Please design the upright shaft on which a robot's 2.2 kg head turns, 45° each way at most. Four cables in a row about 15 mm wide pass up through it.

Datum: top of the upper bearing, positive upward. Two 30 × 47 × 9 ball bearings, a spacer between them, fill −9 to 0 and −53 to −44; their inner rings slide on. Below come another spacer, a stop arm from −61 to −59, a belt pulley from −79 to −61 and an M30 × 1.5 locknut from −86 to −79, which clamps the stack. Arm and pulley must not slip round.

On top, at +10, sits the head's yoke: a 26.3 mm centring hole, four M4 screws on a 42 mm circle at 45°, and two 4 mm dowels at ±21 across the robot.

The belt gives up to 1.6 N m. A guest may push the head with 22 N, 200 mm up. 300 a year.

Strength doesn't size this shaft; the cables do. A 20 mm bore passes the 15 mm row. With the 30 mm journal that leaves a 5 mm wall, and a 4.4 N m push bends it to 4,400 / 2,127 = 2 MPa. Aluminium 6061-T6 is ample, and everything round can be turned from bar.

The journal is 29.98, so the inner rings slide on. A 34 mm shoulder at the datum bears on the upper ring, and the locknut pulls the whole stack against it. The M30 × 1.5 thread runs from the lower end at −88 to a 4 mm relief groove.

A flat, milled 13.5 mm from the axis and reaching up to −58, keys the stop arm and gives the pulley's set screw a seat. It leaves 3.5 mm of wall over the bore.

The top flange is 56 across and 8 thick, which gives the M4 threads two diameters. A 26 mm spigot centres the yoke, and two reamed holes take the dowels that clock it. Both ends of the bore are chamfered 1 mm for the cables.

The model, in build123d:

```python
"""Pan shaft. Hollow for the head's cables; the flat drives the pulley and the stop arm."""

import math
from build123d import *

DOWEL_D = 4
SHEET = 2
NECK_Z = 727
PAN_BEARING = (30, 47, 9)  # 6906
HOUSING_H = 53
SHAFT_Z, SHAFT_BORE, SHAFT_FLAT, FLANGE_D, FLANGE_T, FLANGE_PCD, SPIGOT_D = NECK_Z + HOUSING_H, 20, 13.5, 56, 8, 42, 26
YOKE_Z = 790
RING_H = 6
STOP_ARM_Z = NECK_Z - RING_H - SHEET
PULLEY_H = 18
NUT_H = 7
NUT_Z = STOP_ARM_Z - PULLEY_H - NUT_H


def sin(degrees):
    return math.sin(math.radians(degrees))


def cos(degrees):
    return math.cos(math.radians(degrees))


def ring_of(diameter, start=45):
    """Four holes on a pitch circle."""
    return [(diameter / 2 * cos(start + 90 * k), diameter / 2 * sin(start + 90 * k)) for k in range(4)]


def turned(profile):
    """The half section (radius, z) of a round piece."""
    with BuildSketch(Plane.XZ) as section:
        with BuildLine():
            Polyline(profile, close=True)
        make_face()
    return section.sketch


HANGING = (Align.CENTER, Align.CENTER, Align.MAX)


def groove(radius, start, width):
    return turned([(radius, start), (radius + 4, start), (radius + 4, start + width), (radius, start + width)])


SLIP = 0.02
JOURNAL_R, SHAFT_END, SHAFT_TOP = (PAN_BEARING[0] - SLIP) / 2, NUT_Z - 2 - SHAFT_Z, YOKE_Z - SHAFT_Z
SHAFT_RELIEF = (JOURNAL_R - 1.2, NUT_Z + NUT_H + 1 - SHAFT_Z, 4)  # radius, from, width: ends the M30 x 1.5 thread
FLAT_TOP = STOP_ARM_Z + SHEET + 1 - SHAFT_Z
SHAFT_OUTSIDE = [(JOURNAL_R - 1, SHAFT_END), (JOURNAL_R, SHAFT_END + 1), (JOURNAL_R, 0), (JOURNAL_R + 2, 0), (JOURNAL_R + 2, SHAFT_TOP - FLANGE_T), (FLANGE_D / 2, SHAFT_TOP - FLANGE_T),
                 (FLANGE_D / 2, SHAFT_TOP), (SPIGOT_D / 2, SHAFT_TOP), (SPIGOT_D / 2, SHAFT_TOP + 5), (SPIGOT_D / 2 - 0.5, SHAFT_TOP + 5.5)]
YOKE_DOWELS = [(s * FLANGE_PCD / 2, 0) for s in (-1, 1)]
SHAFT_INSIDE = [(SHAFT_BORE / 2 + 1, SHAFT_END), (SHAFT_BORE / 2, SHAFT_END + 1), (SHAFT_BORE / 2, SHAFT_TOP + 4.5), (SHAFT_BORE / 2 + 1, SHAFT_TOP + 5.5)]

with BuildPart() as shaft:
    revolve(turned(SHAFT_OUTSIDE + SHAFT_INSIDE[::-1]), Axis.Z)
    revolve(groove(*SHAFT_RELIEF), Axis.Z, mode=Mode.SUBTRACT)
    with Locations((0, SHAFT_FLAT, FLAT_TOP)):
        Box(30, 5, FLAT_TOP - SHAFT_END, align=(Align.CENTER, Align.MIN, Align.MAX), mode=Mode.SUBTRACT)
    with Locations([(x, y, SHAFT_TOP) for x, y in ring_of(FLANGE_PCD)]):
        Cylinder(2, FLANGE_T, align=HANGING, mode=Mode.SUBTRACT)  # tapped
    with Locations([(x, y, SHAFT_TOP) for x, y in YOKE_DOWELS]):
        Cylinder(DOWEL_D / 2, FLANGE_T, align=HANGING, mode=Mode.SUBTRACT)  # reamed

result = shaft.part
```
